The small spindle of an optical encoder carries a glass disc on two ball bearings. Datum is the front face of the bearing pair; distances run rearward.

- Bearings: two of 6 x 13 x 5 mm side by side, inner rings 8.2 mm across. Their preload of 10 N must not rise much, or their life falls.
- Coupling hub: bore 5 mm with a flat 2 mm from the axis, 4.8 mm long, in front of the datum. It must seat on the inner ring.
- Disc: bore 10 mm with a bevel of 0.15 mm at its front edge, 1 mm thick, its front face at 12 mm. It is shifted under a microscope until it runs true within 0.003 mm, then bonded.
- A board with an inner edge of radius 10.2 mm is laid in over the disc end, after the spindle is in place.
- Another board lies at 15.8 mm.
- 3000 rpm, about 100 °C, no rust near the disc.
- 20,000 needed yearly.

Press fits are ruled out first. They would swell the small inner rings and raise the preload. The journal is therefore ground to 5.98 mm, and the bearings slide on and are bonded. Stainless 303 does not rust beside the disc and turns well from bar.

Behind the bearings an 8 mm shoulder, 0.5 high, touches only the inner ring. Then comes the disc's seat, a flange 18 mm across and 1.5 thick. Its radius of 9 lets the board pass with 1.2 mm to spare. The disc's spigot is 9.7 mm, so the disc can move 0.15 mm each way while it is centred. It ends 0.5 mm beyond the disc, well short of the second board.

Where the journal meets the 8 mm shoulder, the corner has a radius of only 0.1 mm. The inner ring's own corner may be as small as 0.15, so on a radius of 0.2 the ring could ride up and not seat on the shoulder.

In front, the stub is 4.9 mm with a flat at 1.95, an easy fit for the bonded hub. The journal ends 0.3 mm inside the bearing's face, so that the hub seats on the ring and not on the shaft.

The part in build123d (millimetres):

```python
"""Encoder shaft. z runs rearward; the datum, the front face of the bearing pair, lies at z = -1.3."""

from build123d import *

LEAD_IN = 0.5
FRAME_FRONT = -19
FRAME_L = 80
FRAME_REAR = FRAME_FRONT - FRAME_L
BRACKET_L = 36
NECK_L = 10
REAR_BEARING = (20, 47, 14)  # the motor's own rear bearing, a 6204; not on this spindle
REAR_BEARING_Z = -113  # its front face
NECK_Z = -BRACKET_L - NECK_L
STUB_D = 5
STUB_L = 4.8
STUB_FLAT = 2
SMALL_PLAY = 0.02
HUB_PLAY = 0.1
STUB_Z = REAR_BEARING_Z - REAR_BEARING[2] - LEAD_IN
HUB_NOSE_D = 8
SLIDER_T = 3.6
SLIDER_GAP = 0.5
SLIDER_Z = STUB_Z - STUB_L - SLIDER_GAP
ENCODER_STUB_Z = SLIDER_Z - SLIDER_T - SLIDER_GAP - STUB_L
ENCODER_SEAT = 2
ENCODER_Z = FRAME_REAR + NECK_Z + ENCODER_SEAT
SMALL_BEARING = (6, 13, 5)  # 686
SMALL_BEARING_Z = ENCODER_Z - ENCODER_STUB_Z
SMALL_BEARING_END = SMALL_BEARING_Z + 2 * SMALL_BEARING[2]
DISC_T = 1
DISC_BORE = 10
DISC_FLANGE_D = 18
DISC_Z = SMALL_BEARING_END + 2
DISC_PLAY = 0.3  # room to centre the disc by its tracks


def outline(corners, plane=Plane.XY):
    """A sketch through corners (u, v); a third number rounds that corner."""
    points = [corner[:2] for corner in corners]
    if sum(a[0] * b[1] - b[0] * a[1] for a, b in zip(points, points[1:] + points[:1])) < 0:
        points.reverse()
    with BuildSketch(plane) as sketch:
        Polygon(*points, align=None)
        for u, v, radius in (corner for corner in corners if len(corner) == 3):
            fillet(sketch.vertices().sort_by_distance((u, v, 0))[0], radius)
    return sketch.sketch


def section(*corners):
    """Half of a round piece, as (radius, z)."""
    return outline(corners, Plane.XZ)


STUB = (STUB_D - HUB_PLAY) / 2
FLAT = STUB_FLAT - HUB_PLAY / 2
SMALL_JOURNAL, DISC_SPIGOT = (SMALL_BEARING[0] - SMALL_PLAY) / 2, (DISC_BORE - DISC_PLAY) / 2
ENCODER_SHAFT_END, ENCODER_STUB_ROOT = DISC_Z + DISC_T + LEAD_IN, SMALL_BEARING_Z + 0.3
ENCODER_SHAFT_FRONT = [(STUB - 0.3, SMALL_BEARING_Z - STUB_L), (STUB, SMALL_BEARING_Z - STUB_L + 0.5), (STUB, ENCODER_STUB_ROOT, 0.2), (SMALL_JOURNAL - 0.2, ENCODER_STUB_ROOT), (SMALL_JOURNAL, ENCODER_STUB_ROOT + 0.4),
                       (SMALL_JOURNAL, SMALL_BEARING_END, 0.1), (HUB_NOSE_D / 2, SMALL_BEARING_END), (HUB_NOSE_D / 2, SMALL_BEARING_END + 0.5, 0.2), (DISC_FLANGE_D / 2, SMALL_BEARING_END + 0.5)]  # the journal's 0.1 clears the inner ring's corner, 0.15 at the least
ENCODER_SHAFT_REAR = [(DISC_SPIGOT - 0.3, ENCODER_SHAFT_END), (DISC_SPIGOT, ENCODER_SHAFT_END - 0.3), (DISC_SPIGOT, DISC_Z, 0.1), (DISC_FLANGE_D / 2, DISC_Z)]

with BuildPart() as shaft:
    revolve(section((0, SMALL_BEARING_Z - STUB_L), *ENCODER_SHAFT_FRONT, *ENCODER_SHAFT_REAR[::-1], (0, ENCODER_SHAFT_END)), Axis.Z)
    with Locations((FLAT, 0, ENCODER_STUB_ROOT)):
        Box(STUB_D, STUB_D, 2 * STUB_L, align=(Align.MIN, Align.CENTER, Align.MAX), mode=Mode.SUBTRACT)  # driven by the coupling hub

result = shaft.part
```
